Inside a welding robot's wrist, a wall separates a greased gear room from the slot for the torch hose. Six holes let a screwdriver through that wall during assembly. A steel cover then closes them, and this part seals it.

- Datum: the wrist's pivot axis, in mm on the wall's face.
- Driver holes: 8 mm, at 29 mm radius, at ±67.5°, ±112.5° and ±157.5° from x. Inside their circle, only the cover's own screws break the wall.
- Cover: x −38 to 23, y ±39, corners R14. Nothing may stand out past it, where the hose moves.
- M3 screws at (17, ±15), (0, ±29), (−20.5, ±20.5) and (−29, 0).
- The tightened cover stands 0.8 mm off the wall.
- Grease on one side, dust and water on the other; the wrist is to meet IP67.
- One per robot, 1,500 a year.

Six separate holes have to be closed under one cover. Six small rings would be easy to lose or misplace in a narrow slot, so I make one sheet that surrounds them all. It is NBR, for the grease, and 1 mm thick, which the 0.8 mm gap squeezes by 20 %.

The outside follows the cover. In the middle the wall is unbroken and needs no seal, so I cut a window there, x −17 to 9 and y ±17, with 8 mm corners. The small M3 screws then have less rubber to squeeze. The window stops where about 6 mm of land remains round the driver holes.

The sheet has no openings for the driver holes: it lies across them as a closed skin, backed by the cover. Only the seven screws pass it, in 3.4 mm holes, which also locate it. A steel-rule die cuts the outline, window and holes in one stroke.

The model, in build123d:

```python
"""Cheek gasket."""

import math
from typing import NamedTuple
from build123d import *

WAYS = {"+X": (1, 0, 0), "-X": (-1, 0, 0), "+Y": (0, 1, 0), "-Y": (0, -1, 0), "+Z": (0, 0, 1), "-Z": (0, 0, -1)}


def site(way, x=0, y=0, z=0):
    """A face at x, y, z that looks the given way."""
    return Plane((x, y, z), x_dir=(0, 1, 0) if "X" in way else (1, 0, 0), z_dir=WAYS[way]).location


def polar(radius, angle, u=0, v=0):
    return u + radius * math.cos(math.radians(angle)), v + radius * math.sin(math.radians(angle))


def oblong(u0, u1, v0, v1, r):
    return [(u1 - r, v0 + r, r), (u1 - r, v1 - r, r), (u0 + r, v1 - r, r), (u0 + r, v0 + r, r)]


def lifted(places, height):
    return [place * Pos(0, 0, height) for place in places]


class Bolts(NamedTuple):
    """Socket cap screws whose heads bear at places, and that clamp the thickness grip."""
    size: int
    length: int
    grip: float
    places: list

    def on(self, *seats):
        return self._replace(places=[seat * place for seat in seats for place in self.places])

    def from_behind(self):
        return self._replace(places=[place * Pos(0, 0, -self.grip) * Rot(180, 0, 0) for place in self.places])

    def under_washers(self):
        thick = WASHER[self.size][2]
        return self._replace(grip=self.grip - thick, places=lifted(self.places, -thick))


GASKET_T, GASKET_GAP = 1, 0.8  # as cut and as squeezed
CLEAR = {3: 3.4, 4: 4.5, 5: 5.5, 6: 6.6, 8: 9, 10: 11, 12: 13.5, 16: 18}
WASHER = {3: (3.2, 7, 0.5), 8: (8.4, 16, 1.6), 10: (10.5, 20, 2)}  # ISO 7089, 300 HV: bore, outside, thickness
GEAR_CIRCLE = 58
WRIST_WALL = 4.5
CHEEK_COVER_EDGE, CHEEK_WINDOW = oblong(-38, 23, -39, 39, 14), oblong(-17, 9, -17, 17, 8)
CHEEK_COVER_BOLTS = Bolts(3, 8, WRIST_WALL + GASKET_GAP, [site("-Z", *point, -WRIST_WALL - GASKET_GAP) for point in  # one on each side of every driver hole
                                                          ((17, 15), *(polar(GEAR_CIRCLE / 2, angle) for angle in range(90, 271, 45)), (17, -15))])


def spot(axis, u, v, h):
    """The point u, v across an axis, at height h along it."""
    return Vector({"X": (h, u, v), "Y": (u, h, v), "Z": (u, v, h)}[axis])


def outline(circles, axis="Z", h=0, inset=0):
    """Arcs and tangents anticlockwise round circles; a negative radius is a hollow bend."""
    circles = [(u, v, r - inset) for u, v, r in circles]
    pairs = list(zip(circles, circles[1:] + circles[:1]))
    normals = [math.degrees(math.atan2(b[1] - a[1], b[0] - a[0]) - math.acos((a[2] - b[2]) / math.dist(a[:2], b[:2]))) for a, b in pairs]
    edges = []
    for (a, b), before, after in zip(pairs, normals[-1:] + normals, normals):
        sweep = (after - before) % 360 - 360 * (a[2] < 0)
        arc = [spot(axis, *polar(a[2], before + sweep * t, *a[:2]), h) for t in (0, 0.5, 1)]
        edges += [Edge.make_three_point_arc(*arc), Edge.make_line(arc[2], spot(axis, *polar(b[2], after, *b[:2]), h))]
    return Wire(edges)


with BuildPart() as gasket:  # shuts the driver holes in the gear room's wall, with about 6 mm of land round each
    with BuildSketch():
        add(Face(outline(CHEEK_COVER_EDGE)))
        add(Face(outline(CHEEK_WINDOW)), mode=Mode.SUBTRACT)
        with Locations([(place.position.X, place.position.Y) for place in CHEEK_COVER_BOLTS.places]):
            Circle(CLEAR[3] / 2, mode=Mode.SUBTRACT)
    extrude(amount=GASKET_T)

result = gasket.part
```
